Six of these keep the two body plates of a quadcopter 28 mm apart at nose and tail, so 12,000 are needed a year. An M3 × 8 screw comes through each 2.5 mm plate into either end, and a soft antenna holder with 4.8 mm bores is stretched over two of them. They take the screws' pull and knocks on the plates' ends, outdoors, and every gram counts.

A plain round post answers this. The antenna holder needs something a little over its 4.8 mm bore, so I make it 5 mm across, which leaves 1 mm of wall around an M3 thread.

Each screw reaches 8 - 2.5 = 5.5 mm in. The thread is 8 mm deep and the tapping hole 10 mm, so the screw never bottoms, and the middle stays solid.

In 6061-T6 it weighs little over a gram, about a third of a steel one. It is turned from bright bar in two collet set-ups, which keeps both ends square and the 28 mm length true; the plates' spacing depends on that. The ends have 0.3 mm chamfers, which also help the soft holder on, and countersunk mouths start the screws. Anodising protects it outdoors.

The model, in build123d:

```python
"""Standoff."""

from build123d import *

GAP = 28
M3 = 3
STANDOFF_D, STANDOFF_EDGE = 5, 0.3
STANDOFF_THREAD_L, STANDOFF_DRILL_L, TAP_DRILL, STANDOFF_MOUTH_D = 8, 10, 2.5, 3.2

with BuildPart() as standoff:
    Cylinder(STANDOFF_D / 2, GAP, align=(Align.CENTER, Align.CENTER, Align.MIN))
    chamfer(standoff.edges().filter_by(GeomType.CIRCLE), STANDOFF_EDGE)
    with Locations(Plane.XY.offset(GAP), Plane.XY.reverse()):
        CounterSinkHole(M3 / 2, STANDOFF_MOUTH_D / 2, STANDOFF_THREAD_L, 90)
        Hole(TAP_DRILL / 2, STANDOFF_DRILL_L)

result = standoff.part
```
